A small self-driving cart steers about a vertical kingpin, and this part holds the kingpin's bearings to a 12 mm steel deck. Heights are from the deck's underside. The deck has an 80.5 mm hole and four 11 mm holes on a 114 mm circle, at 35° either side of the cross axis, for M10 bolts put in from above. Two 30206 taper bearings (30 x 62 x 17.25) have their outer faces at -2.25 and +91.25, and are set by a nut on the kingpin; a 40 x 62 x 7 seal lies outside each. A turning plate passes at -22 with a 52 mm collar up to -16, a lever turns at +104, and ballast leaves a radius of 75 above the deck. The worst load is 1,000 N upward, 160 mm off the axis. The shop needs 300 a year, for dusty floors.

Both bearing seats must share one axis, so I turn and bore the housing from a single S355 slug rather than weld a flange to a tube.

A 135 mm flange, 12 mm thick, bears on the deck from below, so the upward load presses it home, and the bolts only keep it from tipping. Its four M10 threads are as deep as the flange. The 80 mm body rises into the deck's hole and leaves 9 mm of wall round the bearings.

Inside, a land of 55 mm bore separates two seats bored to 61.96 mm for a press fit. The cups' backs rest on its shoulders at +15 and +74, so the kingpin's nut sets the play through the inner rings. The offset load makes 160 N m, or at most 2.7 kN over those 59 mm.

The seats run on outward to take the seals at the same diameter. The ends lie at -12 and +100, 4 mm clear of the collar and of the lever. Zinc plating is masked off the seats.

The part in OpenSCAD (millimetres):

```openscad
// Kingpin housing, about the kingpin's axis. Heights here are from the floor: the deck's underside lies at 188.

$fn = 180;
eps = 0.01;

COVER_Z = 200;
DECK_T = 12;
DECK_Z = COVER_Z - DECK_T;
HOUSING_D = 80;
HOUSING_FLANGE = 135;
HOUSING_Z = [176, 288];
HOUSING_PCD = 114;
HOUSING_ANGLES = [35, 145, 215, 325];
CUP_Z = [203, 262];
TAPER_D = 62;
LEAD = 1;

HOUSING_LINE = [
    [HOUSING_FLANGE - 2 * LEAD, HOUSING_Z[0]],
    [HOUSING_FLANGE, HOUSING_Z[0] + LEAD],
    [HOUSING_FLANGE, DECK_Z],
    [HOUSING_D, DECK_Z],
    [HOUSING_D, HOUSING_Z[1] - LEAD],
    [HOUSING_D - 2 * LEAD, HOUSING_Z[1]]
];
CUP_SEAT = TAPER_D - 0.04;  // P7, for the cups of two 30206
HOUSING_BORE = [
    [TAPER_D + 2, HOUSING_Z[0]],
    [CUP_SEAT, HOUSING_Z[0] + 1],
    [CUP_SEAT, CUP_Z[0]],
    [TAPER_D - 7, CUP_Z[0]],
    [TAPER_D - 7, CUP_Z[1]],
    [CUP_SEAT, CUP_Z[1]],
    [CUP_SEAT, HOUSING_Z[1] - 1],
    [TAPER_D + 2, HOUSING_Z[1]]
];

// A round piece about z from its outside and its bore, both as [diameter, z] rising.
module turned(outside, inside) {
    rotate_extrude()
        polygon([
            for (p = outside) [p[0] / 2, p[1]],
            for (i = [len(inside) - 1 : -1 : 0]) [inside[i][0] / 2, inside[i][1]]
        ]);
}

module housing() {
    difference() {
        turned(HOUSING_LINE, HOUSING_BORE);
        for (angle = HOUSING_ANGLES)
            rotate([0, 0, -angle])
                translate([HOUSING_PCD / 2, 0, DECK_Z - DECK_T - eps])
                    cylinder(d = 10, h = DECK_T + 2 * eps);
    }
}

housing();
```
